Two parallel rods carry the tool plate of an electric cylinder. Each runs in two linear ball bushes, 20 mm bore and 30 mm long. Design the rod; 1,200 a year.

Datum is the plate's back face. The plate has a recess 20.2 mm in diameter and 2 mm deep for the rod, and an M8 screw through it that reaches 17.5 mm into the rod. With the plate fully out, the bushes lie from 225 to 255 mm and from 271 to 301 mm behind the datum, and the rod must still reach right through both. Behind the bushes there is free space.

Each rod takes 50 N of payload and up to 47 N from tool torque, 18 mm in front of the datum. The payload should bend it by no more than 0.25 mm there. The bushes have wiper seals, which the rod must enter without damage. The air is dusty.

Balls roll directly on this rod, so its surface must be hard, round and rustproof. Hardened, ground and chromed h6 shafting is sold that way. The shop only cuts, faces and taps it on a lathe.

Length follows from the far position: 301 mm to the end of the rear bush plus 2 mm in the plate's recess makes 303 mm.

With the bushes' centres 46 mm apart, payload bends the rod by 50 x 258² x 304 / (3 x 206,000 x 7,854) = 0.21 mm. Payload and torque together give 97 x 258 / 785 = 32 MPa.

The M8 thread is 20 mm deep for 17.5 mm of screw, and lies in the soft core, inside the hardened skin. Chamfers of 0.8 mm on both ends ease the rod past the seals.

CAD program (build123d, mm):

```python
"""Guide rod. Cut from h6 shafting, which is sold hardened, ground and chromed.

z = 0 is the tapped end, on the floor of the plate's recess, 2 mm in front of the datum; z points toward the bushes.
"""

from build123d import *

PITCH = {3: 0.5, 4: 0.7, 5: 0.8, 6: 1, 8: 1.25}
CORE = {3: 2.5, 4: 3.3, 5: 4.2, 6: 5, 8: 6.8}
GUIDE_D = 20
GUIDE_L = 303
GUIDE_EDGE = 0.8
GUIDE_TAP = 20
UP = (Align.CENTER, Align.CENTER, Align.MIN)


def front(z):
    return Plane((0, 0, z), (1, 0, 0), (0, 0, -1))


def boss(d, z0, z1, mode=Mode.ADD):
    with Locations((0, 0, z0)):
        Cylinder(d / 2, z1 - z0, align=UP, mode=mode)


def tapped(m, depth):
    """A blind thread, drilled three pitches deeper."""
    Hole(m / 2, depth)
    Hole(CORE[m] / 2, depth + 3 * PITCH[m])


with BuildPart() as p:
    boss(GUIDE_D, 0, GUIDE_L)
    chamfer(p.edges().filter_by(GeomType.CIRCLE), GUIDE_EDGE)
    with Locations(front(0)):
        tapped(8, GUIDE_TAP)

result = p.part
```
